This screw presses a welding clamp onto the work. The datum is the centre of the ball joint at its lower end.

- It runs in an M16 x 2 thread 20 mm long, in a boss 25 mm high overall, and is fitted from above.
- Below, it carries a swivel pad with a 12.2 mm socket, a 118° conical floor and a 9.6 mm opening, 4.5 mm above the datum. The pad must tilt at least 5°. Its shoulder, 1 mm below the datum, meets the boss when the screw is fully up.
- A loose 8 mm bar, 125 mm long, slides through the top for turning by hand.
- Travel is at least 65 mm, with a positive stop at both ends.
- 3500 N of thrust, 7.5 Nm of torque.
- Weld spatter.
- 2400 a year.

One turned piece does it all, in tempered 42CrMo4 bar, so no hardening is needed after threading.

The lower end is a 12 mm ball on an 8 mm neck. The neck carries 3500 / 50 = 70 N/mm² and leaves 0.8 mm all round in the pad's opening, enough for 9° of tilt. The ball is smaller than the core of an M16 thread, so the spindle can be put in from above.

The top is a knob 18 mm across and 23 mm high. Being wider than the thread, it stops the screw on the boss. The knob's underside is 101 mm above the ball's centre. Less the 25 mm boss, and with the pad's shoulder 1 mm below the centre, that gives 77 mm of travel.

A cross hole of 8.2 mm lets the bar slide. Under the knob, a relief 4 mm long and 13 mm in diameter gives the threading tool its run-out. The spindle is blackened, which hardly changes the thread's fit.

The part in OpenSCAD (millimetres):

```openscad
// Clamp spindle. The ball's centre, the brief's datum, is at z = 11; z = 0 is the underside of the pad.

$fn = 96;

THREAD = 16;
ROOT = 13;
RELIEF = 4;
TIP_BALL = 12;
TIP_Z = 11;
TIP_NECK = 8;
TIP_NECK_TOP = 17;
KNOB_D = 18;
KNOB_LOW = 112;
KNOB_TOP = 135;
BAR_HOLE = 8.2;
BAR_Z = 124;

r = THREAD / 2;
neck = TIP_NECK / 2;
knob = KNOB_D / 2;
relief = KNOB_LOW - RELIEF;
eps = 0.01;

module spindle() {
    rotate_extrude()
        polygon([
            [0, TIP_Z], [neck, TIP_Z], [neck, TIP_NECK_TOP], [ROOT / 2, TIP_NECK_TOP],
            [r, TIP_NECK_TOP + r - ROOT / 2], [r, relief], [ROOT / 2, relief], [ROOT / 2, KNOB_LOW],
            [knob, KNOB_LOW], [knob, KNOB_TOP - 1], [knob - 1, KNOB_TOP], [0, KNOB_TOP]
        ]);
    translate([0, 0, TIP_Z])
        sphere(d = TIP_BALL);
}

difference() {
    spindle();
    translate([0, 0, BAR_Z])
        rotate([90, 0, 0])
            cylinder(d = BAR_HOLE, h = KNOB_D + 2 * eps, center = true);
}
```
